A needle and its force sensor must reach under a microscope from a piezo stage that should carry little weight. This part spans the distance. Datum: the middle of the stage's sloping support face; the line to the sensor runs parallel to that face, 5 mm off it.

- Support: 12 wide, about 38 along the line. M4 threads at 5 each way along the line, 3 mm dowels at 12 each way, standing 5 out.
- Sensor: its face is 178 mm along, 25 mm across. Four M2.5 threads on a 19.5 mm circle at 45°, a 7 mm pilot bore 2 deep, and a 2.5 mm dowel hole on the same circle, at the side.
- Load at the sensor: 2.5 N, centred 80 mm beyond its near face.
- Sag at the sensor: under 0.06 mm.
- Within reach of the microscope: at most 50 mm wide.
- Two a year.

The task is stiffness for little weight. A round bar is turned from 7075 on a centre and left bare; in steel it would weigh nearly three times as much.

The body is 14 mm across. The sensor's screws go in from behind the flange, on a 19.5 mm circle with 4.5 mm heads, so they pass the body with 0.5 mm to spare. A thicker bar would soon foul them.

About 159 mm stands free of the support. The second moment is 1,886 mm⁴, so 2.5 N centred 80 mm beyond the flange lowers it by 0.025 + 0.019 = 0.044 mm.

The flange is 25 mm across and 4 thick, with a pilot 6.96 mm across and a pressed dowel. At the other end two flats leave 10 mm of thickness. One lies on the support, over two dowels; the other seats the two M4 heads.

CAD program (FreeCAD, mm):

```python
"""Arm. The origin is on the bar's axis, 5 mm off the datum; z points to the sensor, x to the support, whose face lies at x = 5."""

from math import cos, radians, sin

import FreeCAD as App
import Part
from FreeCAD import Vector

X = Vector(1, 0, 0)
Z = Vector(0, 0, 1)
BOTH = (1, -1)
LEAD_IN = 0.4
SLIP = 0.04  # play of a spigot or tongue, taken off the male part
PRESS, DOWEL_PLAY = 0.015, 0.02  # a dowel is pressed into a bore so much under its size; a dowel's other hole is so much over
DOWEL_L = {2.5: 6, 3: 10, 5: 14}  # ISO 2338; every dowel lies in blind holes or out of sight
METRIC = {2: (0.4, 2.4, 4.4, 3.8, 1.5), 2.5: (0.45, 2.9, 5, 4.5, 2), 3: (0.5, 3.4, 6, 5.5, 2.5), 4: (0.7, 4.5, 8, 7, 3),
          5: (0.8, 5.5, 10, 8.5, 4), 6: (1, 6.6, 11, 10, 5), 8: (1.25, 9, 15, 13, 6)}


def clearance(at, out, m, depth):
    return [Part.makeCylinder(METRIC[m][1] / 2, depth, Vector(*p), -out) for p in at]


def bored(at, out, d, depth):
    tools = []
    for p in at:
        tools.append(Part.makeCylinder(d / 2, depth, Vector(*p), -out))
        tools.append(Part.makeCone(d / 2 + LEAD_IN, d / 2, LEAD_IN, Vector(*p), -out))
    return tools


def dowelled(at, out, d, tight=False, through=0):
    """Reamed holes, each for half of a dowel."""
    return bored(at, out, d - PRESS if tight else d + DOWEL_PLAY, through or DOWEL_L[d] / 2 + 1)


def ring(d, count, start=0):
    return [(d / 2 * cos(radians(start + k * 360 / count)), d / 2 * sin(radians(start + k * 360 / count))) for k in range(count)]


ARM_D = 14
ARM_L = 178
ARM_TAIL = 16
ARM_FLAT = 5
ARM_FLAT_L = 38
ARM_FLANGE_T = 4
SENSOR_D = 25
SENSOR_PCD = 19.5
SENSOR_PILOT_D = 7
SENSOR_PILOT_L = 1.5
ARM_SCREW_Z, ARM_DOWEL_Z = (-5, 5), (-12, 12)
ARM_DOWEL_HOLES = dowelled([(ARM_FLAT, 0, z) for z in ARM_DOWEL_Z], X, 3)
ARM_HOLES = clearance([(-ARM_FLAT, 0, z) for z in ARM_SCREW_Z], -X, 4, 2 * ARM_FLAT)
SENSOR_SCREWS = ring(SENSOR_PCD, 4, 45)
ARM_SENSOR_HOLES = clearance([(x, y, ARM_L) for x, y in SENSOR_SCREWS], Z, 2.5, ARM_FLANGE_T)
FLANGE_DOWEL_HOLE = dowelled([(0, -SENSOR_PCD / 2, ARM_L)], Z, 2.5, True, ARM_FLANGE_T)


def cut_holes(shape, *patterns):
    for holes in patterns:
        for tool in holes:
            shape = shape.cut(tool)
    return shape


def block(x, y, z):
    """A box between two values of x, of y and of z."""
    return Part.makeBox(abs(x[1] - x[0]), abs(y[1] - y[0]), abs(z[1] - z[0]), Vector(min(x), min(y), min(z)))


def across(width):
    return -width / 2, width / 2


def turned(profile):
    """Revolves (diameter, z) points about z."""
    points = [Vector(d / 2, 0, z) for d, z in profile]
    face = Part.Face(Part.makePolygon(points + points[:1]))
    return face.revolve(Vector(0, 0, 0), Z, 360)


def spigot(d, start, end):
    """Profile points of a pilot from its root to its chamfered end."""
    lead = LEAD_IN if end > start else -LEAD_IN
    return [(d, start), (d, end - lead), (d - 2 * LEAD_IN, end)]


ARM_PROFILE = [(0, -ARM_TAIL), (ARM_D - 2, -ARM_TAIL), (ARM_D, 1 - ARM_TAIL), (ARM_D, ARM_L - ARM_FLANGE_T), (SENSOR_D, ARM_L - ARM_FLANGE_T), (SENSOR_D, ARM_L),
               *spigot(SENSOR_PILOT_D - SLIP, ARM_L, ARM_L + SENSOR_PILOT_L), (0, ARM_L + SENSOR_PILOT_L)]

arm = turned(ARM_PROFILE)
for s in BOTH:
    arm = arm.cut(block((s * ARM_FLAT, s * ARM_D), across(ARM_D), (-ARM_TAIL, ARM_FLAT_L - ARM_TAIL)))
arm = cut_holes(arm, ARM_HOLES, ARM_SENSOR_HOLES, ARM_DOWEL_HOLES, FLANGE_DOWEL_HOLE)

result = arm
Part.show(result)
```
